Design the body ring, at most 25 g, that carries all other parts of a plunger dial indicator used in dusty garages; 10,000 a year. From the rear face, with x along the spindle, the spindle's axis is 5 mm forward and runs in two sleeves (7.025 mm seats, 8 mm shoulders 19.1 mm from centre) that take 50 N axially; a gear plate (25.98 mm pilot, 36.75 mm rim, M1.6 threads at radius 15.3 mm, 55° and 235°) sits 12.1 mm forward and is turned slightly to set its mesh, and a bezel lip, 1.15 mm high with a 35.9 mm bore, turns behind its rim over a 34 x 1 mm O-ring. Wheels of 15.3 and 12.65 mm, centred at 8.45 mm, -22° and 7.1 mm, 160°, lie 10.6 to 11.4 mm forward and enter turned by 10°; a 0.76 mm bracket with 1.3 mm screw heads is screwed on at (-1.8, 14.8) and (3.7, 14.8), and a cover at radius 16.5 mm, 30°, 150° and 270°.

Weight points to aluminium, 6061-T6 turned from tube and anodised; the ring comes to about 19 g. A 39.3 mm outside and 26 mm bore leave 6.1 mm of wall for each sleeve's 7 mm reamed seat, with a flat spot face for its shoulder.

At the front a 34.1 mm step, 1.2 mm high, carries the O-ring. It gives the bezel's lip 0.05 mm of end play and squeezes the 1 mm cord into 0.9 mm.

Both wheels reach past the bore, so slotted pockets 1.9 mm deep follow both wheels through their 10° swing. They leave at least 0.75 mm of wall inside the O-ring. The plate's screws pass through 1.9 mm holes, so the mesh can be set before they are tightened.

The rear recess is 2.2 mm deep, which sinks bracket and screw heads 0.14 mm below the cover. Its 2 mm corners suit an end mill.

The model, in OpenSCAD:

```openscad
// Case.

$fn = 96;

EDGE = 0.2;
M1_6 = [1.6, 0.35];
BACK_T = 1.5;
CASE_D = 39.3;
SHOULDER_H = 10.9;
CASE_H = 12.1;
CASE_BORE = 26;
GLAND_D = 34.1;  // the O-ring lies between the shoulder and the main plate
SCREW_R = 16.5;
SCREW_ANGLES = [30, 150, 270];
CASE_TAP = 3.3;
CASE_DRILL = 4.4;
// takes the guide's foot
RECESS_W = 11.6;
RECESS_Y = 18.3;
RECESS_R = 2;
RECESS_DEPTH = 2.2;
// the movement goes in turned by so many degrees, and is swung into the rack
POCKET_DEPTH = 1.9;
POCKET_ROOM = 0.2;
SWING = 10;
// two screws lock it where the mesh is right
CLAMP_R = 15.3;
CLAMP_ANGLE = 55;
CLAMP_HOLE = 1.9;
HEAD_HOLE = 3.5;
HEAD_DEPTH = 3.9;
SPINDLE_Z = 6.5;
SPOT_X = 19.1;
SPOT_D = 8.4;
SEAT_HOLE = 7;
EAR_X = [-1.8, 3.7];
EAR_Y = 14.8;
MODULE = 0.3;
RACK_GEAR = [9, 0.5, 3.55];
DRIVE_GEAR = [51, -1, 15.3];
COUNTER_GEAR = [40, 0.1, 12.65];
MESH = 8.45;
RACK_Y = 1.7;
COUNTER_OFFSET = 7.1;
COUNTER_ANGLE = 160;
eps = 0.01;

function polar(r, angle) = [r * cos(angle), r * sin(angle)];

PINION_ANGLE = -asin((RACK_Y + MODULE * (RACK_GEAR[0] / 2 + RACK_GEAR[1])) / MESH);
// start, end, diameter
POCKETS = [
    for (p = [[MESH, PINION_ANGLE, DRIVE_GEAR], [COUNTER_OFFSET, COUNTER_ANGLE, COUNTER_GEAR]])
        [polar(p[0], p[1] - SWING), polar(p[0], p[1]), p[2][2] + 2 * POCKET_ROOM]
];
BACK_SCREWS = [for (a = SCREW_ANGLES) polar(SCREW_R, a)];
GUIDE_SCREWS = [for (x = EAR_X) [x, EAR_Y]];
CLAMP_SCREWS = [for (r = [CLAMP_R, -CLAMP_R]) polar(r, CLAMP_ANGLE)];
CASE = [
    [CASE_D / 2 - EDGE, 0],
    [CASE_D / 2, EDGE],
    [CASE_D / 2, SHOULDER_H],
    [GLAND_D / 2, SHOULDER_H],
    [GLAND_D / 2, CASE_H]
];

// The room that a blind tapped hole takes, up from 0.
module tapped_hole(thread, tap, drill) {
    d = thread[0];
    core = thread[0] - thread[1];
    rotate_extrude()
        polygon([
            [0, -eps], [d / 2, -eps], [d / 2, tap], [core / 2, tap],
            [core / 2, drill], [0, drill + 0.3 * core]
        ]);
}

rear_holes = concat(
    [for (at = BACK_SCREWS) [at[0], at[1], 0]],
    [for (at = GUIDE_SCREWS) [at[0], at[1], RECESS_DEPTH]]
);

spindle_z = SPINDLE_Z - BACK_T;

module spindle_seats() {
    translate([0, 0, spindle_z])
        rotate([0, 90, 0])
            cylinder(d = SEAT_HOLE, h = 2 * CASE_D, center = true);
    for (side = [1, -1])
        translate([side * SPOT_X, 0, spindle_z])
            rotate([0, side * 90, 0])
                cylinder(d = SPOT_D, h = SPOT_D);
}

module recess() {
    translate([-RECESS_W / 2, 0, -eps])
        linear_extrude(RECESS_DEPTH + eps)
            offset(r = RECESS_R) offset(delta = -RECESS_R)
                square([RECESS_W, RECESS_Y]);
}

module pocket(start, end, d) {
    translate([0, 0, CASE_H - POCKET_DEPTH])
        linear_extrude(POCKET_DEPTH + eps)
            hull()
                for (at = [start, end])
                    translate(at) circle(d = d);
}

difference() {
    rotate_extrude($fn = 360)
        polygon(concat([[CASE_BORE / 2, 0]], CASE, [[CASE_BORE / 2, CASE_H]]));

    // spindle seats, spot-faced on both sides
    spindle_seats();

    recess();

    // room for the two wheels
    for (p = POCKETS)
        pocket(p[0], p[1], p[2]);

    for (at = rear_holes)
        translate(at) tapped_hole(M1_6, CASE_TAP, CASE_DRILL);

    for (at = CLAMP_SCREWS)
        translate([at[0], at[1], -eps]) {
            cylinder(d = CLAMP_HOLE, h = CASE_H + 2 * eps);
            cylinder(d = HEAD_HOLE, h = HEAD_DEPTH + eps);
        }
}
```
